Inside a hollow piston rod, the free end of a ball screw turns while the rod slides over it. This part carries the screw's end bearing and keeps it central in the rod.

- Rod bore: 20 mm, steel. Over the working stroke it stays straight from 4 mm below the bearing to 3 mm above it.
- Bearing: 8 x 16 x 5 mm. Below it the screw is 10 mm across for 2 mm, then 16 mm; above it turns a clip 12 mm across.
- The part must stay on the bearing without a further fastener and be fitted by hand before the rod goes on.
- Sliding speed 250 mm/s; no outside load, only the screw's own run-out.
- 79 cm³/s of air must get past it at that speed.
- Light grease. 500 a year.

It slides on steel with hardly any load, so acetal serves without a separate liner. It is turned from rod, parted off and slit.

The outside is 19.85 mm, 0.15 mm under the bore. The length is 8 mm of the 10 mm between the 16 mm part of the screw and the upper end of the straight bore. The lip stays at least 0.4 mm clear of that part, which turns. Inside is a 16 mm seat, 5.1 mm long, between a 1.4 mm floor and a 1.5 mm lip. The floor's 14 mm hole clears the turning clip by 1 mm all round.

The lip is 15 mm inside, so it has to open by 1 mm to pass the bearing. A 2 mm slit lets it spring, and a taper at its mouth starts it. Once in the rod it has only 0.15 mm to open and cannot come off.

The slit also passes the air. Past the bearing it is about 2 x 1.9 mm, so even with the outer gap ignored the speed is near 20 m/s.

The model, in CadQuery:

```python
"""Tip sleeve. Slit, so that it springs over the tip bearing and the air in the rod passes it; inside the rod it has no room to open."""

import cadquery as cq

LEAD_IN = 0.5
ROD_BORE = 20
TIP_BEARING_OD, TIP_BEARING_W = 16, 5
TIP_SLEEVE_D, TIP_SLEEVE_L, TIP_SLEEVE_HOLE, TIP_SLEEVE_SLIT = ROD_BORE - 0.15, 8, 14, 2
TIP_LIP_D, TIP_LIP, TIP_SEAT_L = 15, 1.5, TIP_BEARING_W + 0.1


def half_section(*points):
    """Half the section of a round piece, from (diameter, z) points."""
    return cq.Workplane("XZ").polyline([(d / 2, z) for d, z in points]).close()


def sleeve_bore_points():
    """The inside of the tip sleeve from below: lead-in, lip and floor."""
    floor = TIP_LIP + TIP_SEAT_L
    return [(TIP_BEARING_OD + 0.2, 0), (TIP_LIP_D, TIP_LIP - LEAD_IN), (TIP_LIP_D, floor), (TIP_SLEEVE_HOLE, floor), (TIP_SLEEVE_HOLE, TIP_SLEEVE_L)]


bore = half_section((0, 0), *sleeve_bore_points(), (0, TIP_SLEEVE_L)).revolve(360, (0, 0, 0), (0, 1, 0))
seat = cq.Workplane("XY", origin=(0, 0, TIP_LIP)).circle(TIP_BEARING_OD / 2).extrude(TIP_SEAT_L)
slit = cq.Workplane("XY").center(0, TIP_SLEEVE_D / 2).rect(TIP_SLEEVE_SLIT, TIP_SLEEVE_D).extrude(TIP_SLEEVE_L)

sleeve = (
    cq.Workplane("XY")
    .circle(TIP_SLEEVE_D / 2)
    .extrude(TIP_SLEEVE_L)
    .edges("%CIRCLE")
    .chamfer(LEAD_IN)
    .cut(bore)
    .cut(seat)
    .cut(slit)
)

result = sleeve
```
